At a robot's elbow this housing, 300 a year, joins the elbow axis to the forearm's roll axis, which cross at its datum, and keeps dust and splashes out. On the elbow axis a reducer sits 85 to the near side (pilot 133, sixteen M6 on 146) and its motor at 40 on that side (pilot 70, four M5 on 90), reaching 95 to the far side; on the roll axis come a reducer at 132 forward (body 115, twelve M5 on 132), a bearing 150 outside from 159 to 175, and a 60 mm square motor 75 above, on a belt. The lower arm's face passes at 160 on the near side, bringing two cables and a buffer at radius 142 that must be stopped against 1029 N m; the whole hangs 735 from the shoulder, where every kilogram costs torque.

Each kilogram here costs the shoulder 7.2 N m, so I use A356 with walls of 6 to 8, heat-treated to T6. The shape is closed and full of rooms, which calls for sand casting on one core. Four openings carry the core's prints, and serve afterwards for the motor, the cables and the two reducers.

One inner wall carries the elbow reducer on one side and its motor on the other, on a common axis. The motor goes in through a 184 opening on the far side. A hump on top covers the roll motor; that motor's bracket slides along a milled shoulder, which keeps it square while the belt is tightened.

The 150 bearing's seat is 0.1 wide of it, so the bearing can settle to the reducer's own before it is clamped.

A lug beside the nose meets the buffer with 1029 / 0.142 = 7.2 kN. A rib leads old grease down to a drain plug.

The part in build123d (millimetres):

```python
"""Elbow housing."""

import math
from typing import NamedTuple
from build123d import *

PITCH = {3: 0.5, 4: 0.7, 5: 0.8, 6: 1, 8: 1.25, 10: 1.5, 12: 1.75, 16: 2}  # metric coarse
CLEAR = {3: 3.4, 4: 4.5, 5: 5.5, 6: 6.6, 8: 9, 10: 11, 12: 13.5}  # clearance holes
SINK = {3: 6, 4: 8, 5: 10, 6: 11, 8: 14.5, 10: 17.5, 12: 20}  # counterbores
WASHER = {4: (4.3, 9, 0.8), 5: (5.3, 10, 1)}  # ISO 7089: bore, outside, thickness
LEAD = 0.5  # lead-in chamfer of bores, spigots and shaft ends
RAMP = 30  # slope of the edges that slide over an O-ring, degrees
DRAFT = 1.5  # of cast walls, degrees
STOCK = 3  # on cast faces that are machined
CENTRE = [(0, 0)]


def polar(radius, angle, about=(0, 0)):
    return about[0] + radius * math.cos(math.radians(angle)), about[1] + radius * math.sin(math.radians(angle))


def ring(d, count, start=0, about=(0, 0)):
    return [polar(d / 2, start + 360 * k / count, about) for k in range(count)]


def grid(us, vs):
    return [(u, v) for u in us for v in vs]


def point(axis, level, spot=(0, 0)):
    return Vector(*{"X": (level, *spot), "Y": (spot[0], level, spot[1]), "Z": (*spot, level)}[axis[-1]])


def place(way, level, spot=(0, 0), turn=0):
    """A place whose z points along way, such as "-Y"."""
    plane = Plane(point(way, level, spot), x_dir=(0, 1, 0) if way[1] == "X" else (1, 0, 0), z_dir=point(way, int(way[0] + "1")))
    return plane.location * Rot(0, 0, turn)


class Holes(NamedTuple):
    """Round cuts from level start to level end. Kinds: drill, tap, ream (each blind or through), sink, bore, seat (a bore that fits), track (a ring-shaped face) and ramp (a flat cone on a hole's edge)."""
    name: str
    kind: str
    d: float
    axis: str
    start: float
    end: float
    at: list = CENTRE
    through: bool = False
    cored: float = 0  # what is open already, or what stands inside a track
    fine: float = 0  # pitch of a fine thread

    @property
    def way(self):
        return "-+"[self.start > self.end] + self.axis

    @property
    def pitch(self):
        return self.fine or PITCH[self.d]


class Flat(NamedTuple):
    """A rectangle (u0, v0, u1, v1) milled from level start down to level end: an open face, or a pocket with corners of radius r."""
    name: str
    axis: str
    start: float
    end: float
    span: tuple
    r: float = 0
    way = Holes.way


class Pocket(NamedTuple):
    """An outline milled from level start down to level end."""
    name: str
    axis: str
    start: float
    end: float
    outline: list
    through: bool = False


class Ramp(NamedTuple):
    """A lead-in from level start down to level end, on an edge that lies along y at x = edge and looks toward -x."""
    name: str
    start: float
    end: float
    edge: float
    sides: tuple
    axis = "Z"

    @property
    def foot(self):
        return self.edge + abs(self.end - self.start) / math.tan(math.radians(RAMP))


class Screws(NamedTuple):
    """Socket cap screws of grade 12.9, set with thread locker, at half torque where they bear on aluminium. Their heads, or their washers, bear at level and look along way."""
    name: str
    d: int
    length: int
    way: str
    level: float
    at: list
    washer: tuple = ()

    @property
    def sign(self):
        return int(self.way[0] + "1")

    @property
    def places(self):
        return [place(self.way, self.level, spot) for spot in self.at]

    @property
    def washers(self):
        return [(self.name + " washer", *range(1, len(self.at) + 1))] if self.washer else []

    def clear(self, end, start=None):
        return Holes(self.name + " holes", "drill", CLEAR[self.d], self.way[1], self.level if start is None else start, end, self.at, True)

    def sunk(self, start):
        return Holes(self.name + " counterbores", "sink", SINK[self.d], self.way[1], start, self.level, self.at)

    def tapped(self, start, through=None):
        end = self.level - self.sign * (self.length + math.ceil(1.5 * PITCH[self.d])) if through is None else through
        return Holes(self.name + " threads", "tap", self.d, self.way[1], start, end, self.at, through is not None)


class Round(NamedTuple):
    """A turned shape: its outside and its bore as (diameter, level), both from the low end to the high end."""
    outside: list
    inside: list = []


class Plate(NamedTuple):
    """An outline that stands from level start to level end."""
    outline: list
    axis: str
    start: float
    end: float


def steps(start, *rest):
    """(diameter, level) corners of cylinders in a row: the first level, then each diameter with the level where it ends."""
    levels = [start, *(z for _, z in rest)]
    return [corner for (d, z), before in zip(rest, levels) for corner in ((d, before), (d, z))]


def corners(*points):
    """Circles for an outline through corners (u, v, radius), anticlockwise."""
    circles = []
    for before, here, after in zip(points[-1:] + points, points, points[1:] + points[:1]):
        come, go = (Vector(*here[:2]) - Vector(*before[:2])).normalized(), (Vector(*after[:2]) - Vector(*here[:2])).normalized()
        radius = math.copysign(here[2], come.cross(go).Z) if len(here) > 2 else 0
        centre = Vector(*here[:2]) + Vector(-come.Y - go.Y, come.X + go.X) * (radius / (1 + come.dot(go)))
        circles.append((centre.X, centre.Y, radius))
    return circles


def oblong(u0, v0, u1, v1, r=0):
    """Circles for a rectangle with round corners; a slot has two."""
    return list(dict.fromkeys((round(u, 6), round(v, 6), r) for u, v in ((u1 - r, v0 + r), (u1 - r, v1 - r), (u0 + r, v1 - r), (u0 + r, v0 + r))))


def band(circles, inset=0):
    """A band drawn anticlockwise round circles (u, v, radius; negative in a hollow): for each, (start, middle, end) of its arc."""
    circles = [(u, v, r - inset) for u, v, r in circles]
    normals = [math.degrees(math.atan2(b[1] - a[1], b[0] - a[0]) - math.acos(round((a[2] - b[2]) / math.dist(a[:2], b[:2]), 13))) for a, b in zip(circles, circles[1:] + circles[:1])]
    arcs = []
    for (u, v, r), first, last in zip(circles, normals[-1:] + normals, normals):
        turn = (last - first) % 360 - 360 * (r < 0)
        arcs.append([polar(r, first + turn * share, (u, v)) for share in (0, 0.5, 1)])
    return arcs


def outline(circles, axis="Z", level=0, inset=0):
    """The face inside such a band, or inside one circle, square to the axis."""
    if len(circles) == 1:
        return Face(Wire.make_circle(circles[0][2] - inset, Plane(place("+" + axis, level, circles[0][:2], 45))))
    arcs, edges = [[point(axis, level, p) for p in arc] for arc in band(circles, inset)], []
    for arc, following in zip(arcs, arcs[1:] + arcs[:1]):
        if (arc[0] - arc[2]).length > 1e-6:
            edges.append(Edge.make_three_point_arc(*arc))
        if (arc[2] - following[0]).length > 1e-6:
            edges.append(Edge.make_line(arc[2], following[0]))
    return Face(Wire(edges))


def slab(circles, axis, start, end, draft=0, inset=0, mode=Mode.ADD):
    """Extrudes an outline from level start to level end, narrowing by its draft."""
    face, way = outline(circles, axis, start, inset), point(axis, math.copysign(1, end - start))
    extrude(face if face.normal_at().dot(way) > 0 else -face, abs(end - start), taper=draft, mode=mode)


def spin(circles, axis="Z", at=(0, 0), mode=Mode.ADD):
    """Revolves an outline of (radius, level) about an axis through the spot."""
    revolve(place("+" + axis, 0, at, 45) * outline(circles, "Y"), Axis(point(axis, 0, at), point(axis, 1)), mode=mode)


def post(d, axis, start, end, at=CENTRE, draft=0, mode=Mode.ADD):
    """Cylinders at the spots from level start to level end; with draft they narrow toward the end."""
    height, low = abs(end - start), (Align.CENTER, Align.CENTER, Align.MIN)
    with Locations(*[place("-+"[end > start] + axis, start, spot, 45) for spot in at]):
        if draft:
            Cone(d / 2, d / 2 - height * math.tan(math.radians(draft)), height, align=low, mode=mode)
        else:
            Cylinder(d / 2, height, align=low, mode=mode)


def machine(cuts):
    """Takes the listed faces, pockets and holes out of the piece that is being built."""
    for cut in cuts:
        down = math.copysign(1, cut.end - cut.start)
        if isinstance(cut, Flat):
            slab(oblong(*cut.span, cut.r), cut.axis, cut.start, cut.end, mode=Mode.SUBTRACT)
            continue
        if isinstance(cut, Pocket):
            slab(cut.outline, cut.axis, cut.start, cut.end, mode=Mode.SUBTRACT)
            continue
        if isinstance(cut, Ramp):
            slab(corners((cut.edge, cut.start), (cut.foot, cut.start), (cut.edge, cut.end)), "Y", *cut.sides, mode=Mode.SUBTRACT)
            continue
        if cut.kind == "track":
            spin(oblong(cut.cored / 2, min(cut.start, cut.end), cut.d / 2, max(cut.start, cut.end)), cut.axis, cut.at[0], Mode.SUBTRACT)
            continue
        post(cut.d, cut.axis, cut.start, cut.end, cut.at, (90 - RAMP) * (cut.kind == "ramp"), Mode.SUBTRACT)
        if cut.kind == "tap" and not cut.through:  # the tapping drill goes three pitches further
            post(cut.d - cut.pitch, cut.axis, cut.end, cut.end + down * 3 * cut.pitch, cut.at, mode=Mode.SUBTRACT)
        if cut.kind == "ream" and not cut.through:  # the drill before a reamer goes 1 further
            post(cut.d - 0.2, cut.axis, cut.end, cut.end + down, cut.at, mode=Mode.SUBTRACT)
        if cut.kind == "seat":
            post(cut.d + 2 * LEAD, cut.axis, cut.start, cut.start + down * LEAD, cut.at, 45, Mode.SUBTRACT)


class Servo(NamedTuple):
    """The face is z = 0 and the shaft points up; stator, brake and encoder end so far below the face."""
    name: str
    frame: int
    pilot: int
    pilot_high: int
    pcd: int
    screw: int
    flange: int
    stator: int
    brake: int
    encoder: int
    shaft: int
    shaft_long: int
    key: tuple  # width, length, and how far its middle lies from the face
    grams: tuple  # stator, rotor, brake, encoder

    @property
    def power(self):
        return -(self.stator + self.brake) / 2

    @property
    def signal(self):
        return -self.brake - 8


class Cycloid(NamedTuple):
    """The flange seats on z = 0; the case reaches from -depth to top, and the output face looks up at out."""
    name: str
    ratio: float
    flange: int
    thick: int
    pcd: int
    screw: int
    body: int
    top: int
    pilot: int
    depth: int
    face: int
    out: int
    bolts: list
    bolt: int
    boss: int  # pilot on the output face
    seal: int  # bore of the O-ring in the output face
    input: Round
    grams: tuple  # case, carrier, input


class Wave(NamedTuple):
    """A hollow strain wave unit. The flange seats on z = 0; the output looks up at out, the input down at -tail."""
    name: str
    ratio: int
    flange: int
    thick: int
    pcd: int
    screw: int
    body: int
    depth: float
    face: int
    out: int
    bolts: list
    bolt: int
    bore: int
    input: int
    input_pcd: float
    input_screw: int
    tail: float
    grams: tuple  # housing, output, input


J3_SERVO = Servo("AC servo motor 1 kW 200 V 3.18 N m, 6000 rpm at most, IP65, 24 V brake, absolute encoder", 80, 70, 3, 90, 5, 8, 82, 113, 135, 19, 35, (6, 25, 20), (1900, 700, 700, 200))
J3_CYCLOID = Cycloid("cycloidal reducer 42N, 164 to 1, 412 N m", 164, 159, 16, 146, 6, 133, 28, 133, 24, 112, 35, ring(78, 9), 10, 44, 53,
                     Round(steps(-41, (32, -2), (16, 20)), steps(-41, (19, -10), (6.6, 20))), (2600, 3500, 180))
CASE_SCREWS = 16
J4_WAVE = Wave("strain wave reducer, hollow unit SHG 32, 50 to 1, 99 N m", 50, 147, 11, 132, 5, 115, 32.5, 97, 25, ring(72, 12), 5, 36, 54, 45, 4, 39.5, (2200, 1400, 900))  # its bearing takes 580 N m of tilt
WAVE_SCREWS = 12
J4_BEARING = (120, 150, 16)
J3_SEAL = (32, 47, 7)
DUST_SEAL = (172, 182, 6)
J4_BELT = (119, 74.75)
BELT_FROM_MOTOR = 25  # from a motor's face to the middle of its belt
RING_FLOOR = -0.5
ARM_IN = -160
GUARD_FACE = ARM_IN + 3
J3_SEAT = -85
NOTCH = 2.5  # half the width of a zeroing notch; a blade laid into the two that face each other finds the zero of J3, the elbow axis, or of J4, the roll axis
ELBOW_REAR, J4_SEAT, NOSE, NOSE_END, ELBOW_FAR = -135, 132, 175, 203, 89  # from NOSE to NOSE_END the cone is two rings: one clamps the J4 bearing, and one turns with the forearm
J3_MOTOR_FACE, J3_FLOOR = -40, -58
ELBOW_BODY = corners((0, ELBOW_REAR - STOCK - 2), (92, ELBOW_REAR - STOCK, 4), (137, -28, 230), (76.5, NOSE_END + STOCK), (0, NOSE_END + STOCK))
ELBOW_ROOM = corners((0, -165), (70, -165), (70, -126), (89, -126, 5), (129.5, -28, 223), (93, J4_SEAT - 17, 6), (54.5, J4_SEAT - 17), (54.5, J4_SEAT + STOCK), (72, J4_SEAT + STOCK), (72, 240), (0, 240))
HUMP_AT = (0, 64)
HUMP = corners((0, -30), (56, -30), (69, 65, 420), (45, 168, 90), (12, 199), (0, 199))
HUMP_ROOM = corners((0, -24), (50, -24), (62, 65, 413), (53, J4_SEAT - 18, 6), (0, J4_SEAT - 18))
BARREL = corners((0, GUARD_FACE), (95, GUARD_FACE, 3), (116, -82, 200), (121, 0), (0, 0))
BARREL_ROOM = corners((0, -185), (85, -185), (86, GUARD_FACE + 10), (90.5, GUARD_FACE + 10), (109, -80, 193), (113, -4), (0, -4))
J3_WALL = corners((0, J3_SEAT - STOCK), (83, J3_SEAT - STOCK), (85, -54, 4), (135, -54), (135, -45), (89, -45, 3), (88, J3_MOTOR_FACE - 1, 3), (60, J3_MOTOR_FACE - 1), (59, J3_MOTOR_FACE + STOCK), (0, J3_MOTOR_FACE + STOCK))
ELBOW_RING, ELBOW_MOUTH = 214, 184
J3_CASE = Screws("J3 case screw", 6, 30, "-Y", J3_SEAT - J3_CYCLOID.thick, ring(J3_CYCLOID.pcd, CASE_SCREWS, 11.25))
J3_MOTOR = Screws("J3 motor screw", 5, 18, "+Y", J3_MOTOR_FACE + J3_SERVO.flange, ring(J3_SERVO.pcd, 4, 45))
J3_DRAIN, DRAIN_WAY, DRAIN_PAD, J3_SEAL_AT = (48, -38), -50, -113, J3_MOTOR_FACE - 7  # old grease leaves through a rib, to a plug under the elbow
J4_CASE = Screws("J4 case screw", J4_WAVE.screw, 22, "+X", J4_SEAT + J4_WAVE.thick, ring(J4_WAVE.pcd, WAVE_SCREWS))
J4_RING_FRONT = NOSE + 6
NOSE_FACE = NOSE - 0.2
J4_RING_SCREWS = Screws("J4 clamp screw", 3, 12, "+X", J4_RING_FRONT - 3.2, ring(159, 16, 11.25))
J4_BELT_AT = J4_SEAT - J4_WAVE.tail + RING_FLOOR
J4_MOTOR_FACE = J4_BELT_AT - BELT_FROM_MOTOR
MOUNT_THICK, MOUNT_FOOT, MOUNT_LEG = 10, -28, -16  # the J4 motor's bracket
MOUNT = Plate(corners((MOUNT_FOOT, -22), (MOUNT_LEG, -22, 2), (MOUNT_LEG, 32, 11), (31, 44, 8), (31, J4_BELT[1] + 31, 8), (-31, J4_BELT[1] + 31, 8), (-31, 44, 8), (MOUNT_FOOT, 36, 8)),
              "X", J4_MOTOR_FACE, J4_MOTOR_FACE + MOUNT_THICK)
MOUNT_SCREWS = Screws("J4 bracket screw", 5, 22, "+Y", MOUNT_LEG, grid((J4_MOTOR_FACE + MOUNT_THICK / 2,), (-12, 10)), WASHER[5])  # at half torque; their washers bridge the slots
FENCE = MOUNT_FOOT + 7  # the bracket slides along a milled shoulder, which keeps the motor square to its belt
REAR_SCREWS = Screws("Elbow plate screw", 5, 12, "-X", ELBOW_REAR - 3, ring(158, 6, 30))
DOME_SCREWS = Screws("Elbow cover screw", 5, 16, "+Y", ELBOW_FAR + 7, ring(198, 6))
J3_DRAIN_WAY = [Holes("drain plug thread", "tap", 8, "Z", DRAIN_PAD, DRAIN_PAD + 11, [(J3_DRAIN[0], DRAIN_WAY)], True, fine=1), Holes("drain way", "drill", 7, "Z", DRAIN_PAD + 11, J3_DRAIN[1] - 1, [(J3_DRAIN[0], DRAIN_WAY)], True)]
J4_NOTCH = (80, -NOTCH, 96, NOTCH)
REAR_FACE, REAR_THREADS = Flat("rear face", "X", ELBOW_REAR - STOCK - 3, ELBOW_REAR, (-96, -96, 96, 96)), REAR_SCREWS.tapped(ELBOW_REAR, -124)
ELBOW_CUTS = [
    Flat("cover face", "Y", ELBOW_FAR + STOCK + 1, ELBOW_FAR, (-140, -108, 160, 108)),
    DOME_SCREWS.tapped(ELBOW_FAR), Holes("hose carrier threads", "tap", 8, "Y", ELBOW_FAR, ELBOW_FAR - 12, grid((J4_SEAT - 8,), (-20, 20))),  # for the carrier of the welding head's fibre, cable and hoses
    Flat("bracket seat", "Y", FENCE + 1, MOUNT_FOOT, (MOUNT.start - 20, -35, MOUNT.end, 35), 10.5),
    Holes("J3 motor face", "bore", 120, "Y", J3_MOTOR_FACE + STOCK + 1, J3_MOTOR_FACE, cored=28),
    Holes("J3 motor seat", "seat", J3_SERVO.pilot, "Y", J3_MOTOR_FACE, J3_MOTOR_FACE - 4, cored=28),
    Holes("J3 seal seat", "seat", J3_SEAL[1], "Y", J3_MOTOR_FACE - 4, J3_SEAL_AT - J3_SEAL[2], cored=28),
    Holes("input gear hole", "bore", 36, "Y", J3_SEAL_AT - J3_SEAL[2], J3_FLOOR - 1, through=True, cored=28),
    J3_MOTOR.tapped(J3_MOTOR_FACE), MOUNT_SCREWS.tapped(MOUNT_FOOT),
    Holes("dust seal seat", "seat", DUST_SEAL[1], "Y", GUARD_FACE, GUARD_FACE + DUST_SEAL[2], cored=170),
    Flat("J3 zeroing notch", "Y", GUARD_FACE, GUARD_FACE + 10, (-104, -NOTCH, -93.5, NOTCH), NOTCH),
    Holes("J3 reducer face", "bore", 170, "Y", J3_SEAT - STOCK - 1, J3_SEAT, cored=120),
    Holes("J3 reducer seat", "seat", J3_CYCLOID.pilot, "Y", J3_SEAT, J3_FLOOR, cored=28),
    J3_CASE.tapped(J3_SEAT), Holes("drain", "sink", 9, "Y", J3_FLOOR, DRAIN_WAY + 4, [J3_DRAIN]), *J3_DRAIN_WAY,
    Holes("nose", "bore", 172, "X", 196, NOSE_FACE, cored=144),
    Holes("J4 bearing seat", "seat", J4_BEARING[1] + 0.1, "X", NOSE_FACE, J4_SEAT, cored=108),
    Holes("J4 reducer seat", "seat", J4_WAVE.body, "X", J4_SEAT, J4_SEAT - 18, through=True, cored=108),
    Flat("J4 zeroing notch", "X", NOSE_FACE, NOSE - 6, J4_NOTCH, NOTCH),
    J4_CASE.tapped(J4_SEAT), J4_RING_SCREWS.tapped(NOSE_FACE), REAR_FACE, REAR_THREADS]


def elbow_body():
    with BuildPart() as body:
        spin(ELBOW_BODY, "X")
        spin(BARREL, "Y")
        fillet([edge for edge in body.edges(Select.NEW) if edge.center().Y < -5], 8)
        spin(HUMP, "X", HUMP_AT)
        fillet(body.edges(Select.NEW), 5)
        post(169, "X", NOSE + STOCK, NOSE_END + 2 * STOCK, mode=Mode.SUBTRACT)  # only the hump reaches out over the nose ring
        post(ELBOW_RING + 5, "Y", 1, ELBOW_FAR + STOCK + 1, draft=DRAFT)
        slab(oblong(-200, -200, 250, 200), "Y", ELBOW_FAR + STOCK, 150, mode=Mode.SUBTRACT)
        slab(corners((16, 60), (16, 113, 3), (-22, 114, 60), (-56, 101, 3), (-40, 60)), "Y", -60, GUARD_FACE + 1, DRAFT)  # rib on the barrel
        slab(oblong(96, -25, 148, 25, 4), "Y", -60, GUARD_FACE + 1, 5)  # the lug for the J3 stop
        slab(oblong(140, -19, 173, 19, 8), "Y", -60, -108, 3)  # pad on the nose
        slab(oblong(J3_DRAIN[0] - 10, DRAIN_PAD, J3_DRAIN[0] + 10, -60, 3), "Y", 0, DRAIN_WAY - 10, DRAFT)
    return body.part


def elbow_room():
    with BuildPart() as room:
        spin(ELBOW_ROOM, "X")
        spin(HUMP_ROOM, "X", HUMP_AT)
        spin(BARREL_ROOM, "Y")
        slab(oblong(-200, -200, 250, 200), "Y", ELBOW_FAR - 15, 150, mode=Mode.SUBTRACT)
        post(ELBOW_MOUTH + 2, "Y", 60, ELBOW_FAR + 30, draft=DRAFT)
        with BuildPart(mode=Mode.SUBTRACT):  # the wall that carries the J3 reducer and motor
            spin(J3_WALL, "Y")
            slab(oblong(MOUNT.start - 4, -26, MOUNT.end + 6, 24, 3), "Y", -46, FENCE, DRAFT)
            post(96, "X", J4_BELT_AT - 8, J4_SEAT, mode=Mode.SUBTRACT)  # room for the J4 pulley and its belt
            slab(oblong(J3_DRAIN[0] - 8, -125, J3_DRAIN[0] + 8, -50), "Y", DRAIN_WAY - 8, DRAIN_WAY + 8)
            post(128, "Y", J3_SEAT - STOCK - 1, J3_FLOOR - STOCK, draft=DRAFT, mode=Mode.SUBTRACT)
            post(30, "Y", J3_FLOOR - STOCK - 1, 0, mode=Mode.SUBTRACT)
            slab(oblong(-34, -140, 34, -91, 8), "Y", -70, 0, mode=Mode.SUBTRACT)  # cable window
            slab(oblong(94, -140, 140, 140), "Y", -70, 0, mode=Mode.SUBTRACT)
    return room.part


with BuildPart() as housing:
    add(elbow_body())
    add(elbow_room(), mode=Mode.SUBTRACT)
    machine(ELBOW_CUTS)

result = housing.part
```
